The needle head of a plate washer sits on a hinged arm, which lies by its own weight on an adjustable stop. Design the piece that holds this stop ahead of the lift's saddle; 1,500 a year are needed. Measure from the saddle's front face, on its centre line, level with the hinge pin. The pin lies 15.5 mm behind that face.

- The stop is an upright M4 x 20 set screw, 37.5 mm ahead, its tip at +7 mm. It is set from below and locked with a nut.
- The saddle offers two M3 threads, 8 mm deep, 7 mm either side of centre at -0.5 mm.
- The arm's underside is at +7 mm and its side walls are 14.8 mm from centre. Only the screw may touch it.
- A trough passes below, up to -15 mm.
- A hand leaning on the head with 50 N, 177.5 mm ahead of the pin, must bend nothing.
- Salt solution and ethanol may splash it.

Leaning on the head loads the stop screw with 50 x 177.5 / 53 = 167 N, at 37.5 mm from the saddle. A plain milled block of aluminium 6061 takes this easily: next to the saddle it sees 167 x 37.5 / 560 mm³ = 11 MPa. It is left bare, so splashes of salt solution should be wiped off.

The joint to the saddle works harder. The block tips about its lower edge, so its two screws sit high, 7.5 mm above that edge. Each then pulls 167 x 37.5 / 7.5 / 2 = about 420 N.

Their heads lie in 6 mm pockets, 30.5 mm deep. The 13 mm left behind lets M3 x 20 screws reach 7 mm into the saddle. The pockets pass the M4 thread with 2 mm of metal on each side.

At 12 mm high, the block gives the stop screw a long thread, stays 3 mm under the arm and leaves room for the nut above the trough. At 24 mm wide, it clears the arm's walls by 2.8 mm.

The part in build123d (millimetres):

```python
"""Arm rest, placed as in the washer: x runs to the front, z up. The brief's datum lies at (40.5, 59, 151)."""

from collections import namedtuple
from build123d import *

DOWN = (0, 0, -1)
FRONT = (1, 0, 0)
REAR = (-1, 0, 0)
CUT = Mode.SUBTRACT
THREAD_PITCH = {3: 0.5, 4: 0.7, 6: 1}
M3_CLEAR = 3.4
PLATE_Y = 59
SHEET_T = 1.5
BRACKET_T = 3
PANEL_X = 4.5
PANEL_IN = PANEL_X + SHEET_T
GUIDE_X = PANEL_IN + BRACKET_T
GUIDE_H = 10
SADDLE_X = (GUIDE_X + GUIDE_H, 40.5)
REST_X, REST_W, REST_Z, REST_FOOT, HEIGHT_SCREW_X = (SADDLE_X[1], 84), 24, (143, 155), 13, 78
REST_HOLES = [(PLATE_Y + y, 150.5) for y in (-7, 7)]
Bore = namedtuple("Bore", "at along d depth tap ream flat", defaults=(0, 0, False))


def about(middle, size):
    return middle - size / 2, middle + size / 2


def block(x, y, z, r=0, taper=0):
    """A block between limits, x and y taken at z[0]. It narrows toward z[1], which may lie below."""
    with BuildPart() as solid:
        with BuildSketch():
            RectangleRounded(x[1] - x[0], y[1] - y[0], r) if r else Rectangle(x[1] - x[0], y[1] - y[0])
        extrude(amount=abs(z[1] - z[0]), taper=taper)
    return Location((sum(x) / 2, sum(y) / 2, z[0]), (180 * (z[1] < z[0]), 0, 0)) * solid.part


def drilled(bores):
    cuts = [(b, b.ream or b.d - bool(b.tap) * THREAD_PITCH.get(b.d, 0), b.depth) for b in bores] + [(b, b.d, b.tap) for b in bores if b.tap]
    return [Solid.make_cylinder(d / 2, depth, Plane(origin=b.at, z_dir=b.along)) for b, d, depth in cuts]


def sheet_taps(points, along, t, d=3):
    return [Bore(p, along, d, t, t) for p in points]


REST_BORES = [*sheet_taps([(HEIGHT_SCREW_X, PLATE_Y, REST_Z[1])], DOWN, REST_Z[1] - REST_Z[0], 4),
              *[Bore((REST_X[1], y, z), REAR, 6, REST_X[1] - REST_X[0] - REST_FOOT, flat=True) for y, z in REST_HOLES],
              *[Bore((REST_X[0], y, z), FRONT, M3_CLEAR, REST_FOOT + 0.5) for y, z in REST_HOLES]]

with BuildPart() as rest:
    add(block(REST_X, about(PLATE_Y, REST_W), REST_Z))
    add(drilled(REST_BORES), mode=CUT)

result = rest.part
```
